The battery hatch in a drone's tail needs a ledge to close on and something for its two catches to grip. Rain must stay out and vibration mustn't open it. 100 a year.

Datum: x aft from the rotors' centre, y right, z from the ground.
- Skin: smooth loft through superellipses, given as z/front x/rear x/half width/exponent: 160/−337/344/189/2.75, 195/−328/349/198/2.68, 230/−303/326/205/2.88, 256/−268/292/195/2.7, 277/−222/254/168/2.4, 292/−173/200/140/2.3, 302/−130/144/116/2.15, 309/−98/98/98/2. The shell is 1.4 thick, the hatch 1.55.
- Hatch in plan: front edge x 155, sides y ±92, corners R24, open aft to a sill at z 188.
- Seal: sponge tape 3 x 1.5, squeezed by 0.5.
- Catches: axes square to the skin at x 175, y ±31. Each turns a spring blade 6 wide, 66 N/mm at 17 from the axis, reaching 23 forward when shut, its top 6 under the skin. It arrives from the left. Wanted: 10 to 15 N pull each.
- Behind x 180, keep y ±84 clear for the battery.

The ledge has to follow a doubly curved skin and carry small ramps, at 100 a year. Sintered PA12 does both without a tool.

It is a band 16 mm wide in plan and 2.65 mm thick, bonded under the shell and standing out 6 mm under the hatch. A groove 1 mm deep takes the tape, so the hatch lands on the ledge with the tape squeezed from 1.5 to 1 mm. The band stops 3 mm above the sill and leaves the bottom open, so water can run out.

Each catch gets a pad that starts 17 mm in front of its axis, where the bent blade bears on it. The blade meets a ramp that starts 0.8 mm above its top face, passes a ridge and rests on a seat that is filed to about 6.2 mm under the skin. There it stays bent by 0.2 mm: 0.2 x 66 = 13 N. The ridge stands 0.4 mm lower, so opening takes 0.6 x 66 = 40 N. A 4 mm rib across the front backs both pads.

Sintering alone can't assure the pull. 10 to 15 N means a bend of 0.15 to 0.23 mm, while sintering scatters by about ±0.2 mm, or ±13 N: with a seat made at 6.2 mm, a catch might pull anything from 0 to 26 N. So seat and ridge are made 0.3 mm lower, at 6.5 and 6.9 mm. The seat then bends the blade by 0.3 to 0.7 mm, which always leaves something to file. Both, and the slope between them, are filed down alike, trying the hatch on without its tape, until a spring balance reads 10 to 15 N at each catch. Unfiled, the ridge can take (0.7 + 0.4) x 66 = 73 N to pass, so a catch that turns hard isn't forced: its pad is filed first.

The part in FreeCAD (millimetres):

```python
"""Hatch frame. The ledge under the hatch. Each cam climbs a ramp, passes a ridge and stays bent behind it"""

import math
import FreeCAD as App
import Part
from FreeCAD import Vector

ARM_Z = 230
WATERLINES = [
    (48, -270, 240, 150, 3.9),
    (62, -284, 256, 159, 3.7),
    (90, -303, 286, 170, 3.3),
    (125, -324, 320, 180, 3),
    (160, -337, 344, 189, 2.75),
    (195, -328, 349, 198, 2.68),
    (230, -303, 326, 205, 2.88),
    (256, -268, 292, 195, 2.7),
    (277, -222, 254, 168, 2.4),
    (292, -173, 200, 140, 2.3),
    (302, -130, 144, 116, 2.15),
    (309, -98, 98, 98, 2),
]
CROWN_Z = WATERLINES[-1][0]
WALL = 1.4
BOND = 0.15  # glue line
BACKING = 4.2  # depth of the band's underside below the outer skin
TAPE_W, TAPE_T, TAPE_SQUEEZE, TAPE_INSET = 3, 1.5, 0.5, 0.4  # sponge tape under the hatch
TAIL_PARTING = [(102, 188), (144, 214), (198, ARM_Z)]
HATCH_X, HATCH_HALF, HATCH_R = 155, 92, 24
CATCH_X, CATCH_Y = 175, 31
CAM_TOP = -6
CAM_W = 6
CAM_REACH = 23
CAM_PRELOAD = 0.2
CAM_RIDGE = 0.4
CAM_FILING = 0.3  # seat and ridge are made so much lower, then filed until the catch pulls as wanted


def polar(radius, degrees):
    return radius * math.cos(math.radians(degrees)), radius * math.sin(math.radians(degrees))


def block(x0, x1, y0, y1, z0, z1):
    return Part.makeBox(x1 - x0, y1 - y0, z1 - z0, Vector(x0, y0, z0))


def waterline(z, nose, tail, half_width, fullness, count=32):
    points = []
    for k in range(count):
        c, s = polar(1, 360 * k / count)
        r = (abs(c) ** fullness + abs(s) ** fullness) ** (-1 / fullness)
        points.append(Vector((nose + tail) / 2 + (tail - nose) / 2 * r * c, half_width * r * s, z))
    return points


def fuselage(inset):
    """The loft through the waterlines, so far under the outer skin."""
    lines = [waterline(*row) for row in WATERLINES]
    sections = []
    for below, line, above in zip(lines[:1] + lines, lines, lines[1:] + lines[-1:]):
        points = []
        for k, point in enumerate(line):
            up = Vector()
            for step in (point - below[k], above[k] - point):
                if step.Length > 0:
                    up = up + step.normalize()
            moved = point - (line[(k + 1) % len(line)] - line[k - 1]).cross(up).normalize() * inset
            if line is below or line is above:  # floor and crown stay flat
                moved = moved + up * ((point.z + (inset if line is below else -inset) - moved.z) / up.z)
            points.append(moved)
        spline = Part.BSplineCurve()
        spline.interpolate(Points=points, PeriodicFlag=True, Parameters=[float(k) for k in range(len(points) + 1)])
        sections.append(Part.Wire([spline.toShape()]))
    return Part.makeLoft(sections, True, False, False, 8)


def hatch_outline(grow=0):
    core = Part.makePlane(260 - 2 * HATCH_R, 2 * (HATCH_HALF - HATCH_R), Vector(HATCH_X + HATCH_R, HATCH_R - HATCH_HALF, 0))
    return core.makeOffset2D(HATCH_R + grow)


def through_tail(outline, z):
    return outline.Faces[0].translated(Vector(0, 0, z)).extrude(Vector(0, 0, 150))


def skin(region, outer, inner):
    """The layer of the hull between two depths, within a region."""
    return fuselage(outer).common(region).cut(fuselage(inner))


def tape_track(play=0):
    """The band that the sponge tape covers, just inside the edge of the hatch."""
    return hatch_outline(play - TAPE_INSET).cut(hatch_outline(-TAPE_INSET - TAPE_W - play))


def tape_layer(region):
    top = WALL + BOND - TAPE_SQUEEZE
    return skin(region, top, top + TAPE_T)


def on_skin(x, y):
    """The place where a line from above meets the skin, with z square to it."""
    body = fuselage(0)
    inside = Part.makeLine(Vector(x, y, 400), Vector(x, y, 0)).common(body)
    point = max((v.Point for v in inside.Vertexes), key=lambda p: p.z)
    face = max(body.Faces, key=lambda f: f.Area)
    normal = face.normalAt(*face.Surface.parameter(point))
    x_dir = Vector(0, 1, 0).cross(normal).normalize()
    return App.Placement(point, App.Rotation(x_dir, normal.cross(x_dir), normal, "ZXY"))


CATCHES = [on_skin(CATCH_X, side * CATCH_Y) for side in (-1, 1)]

sill, seat = TAIL_PARTING[0][1], CAM_TOP - CAM_PRELOAD - CAM_FILING
edge = -CAM_W / 2 - 0.1
outline = hatch_outline(10).cut(hatch_outline(-6))

profile = [(8, -2.8), (-13, -2.8), (-13, CAM_TOP + 0.8), (edge - 2, seat - CAM_RIDGE), (edge - 1, seat - CAM_RIDGE), (edge, seat), (8, seat)]
points = [Vector(-CAM_REACH - 3, y, z) for y, z in profile]
pad = Part.Face(Part.makePolygon(points + points[:1])).extrude(Vector(9, 0, 0))
pads = [pad.transformed(catch.toMatrix()) for catch in CATCHES]

band = skin(through_tail(outline, sill + 3), WALL + BOND, BACKING)
rib = skin(block(HATCH_X - 9, HATCH_X - 5, HATCH_R - HATCH_HALF, HATCH_HALF - HATCH_R, ARM_Z, CROWN_Z), BACKING - 1, 2 * BACKING + 1)  # rib behind the pads
frame = band.fuse(pads + [rib])
frame = frame.cut(tape_layer(through_tail(tape_track(0.2), sill)))

result = frame
Part.show(result)
```
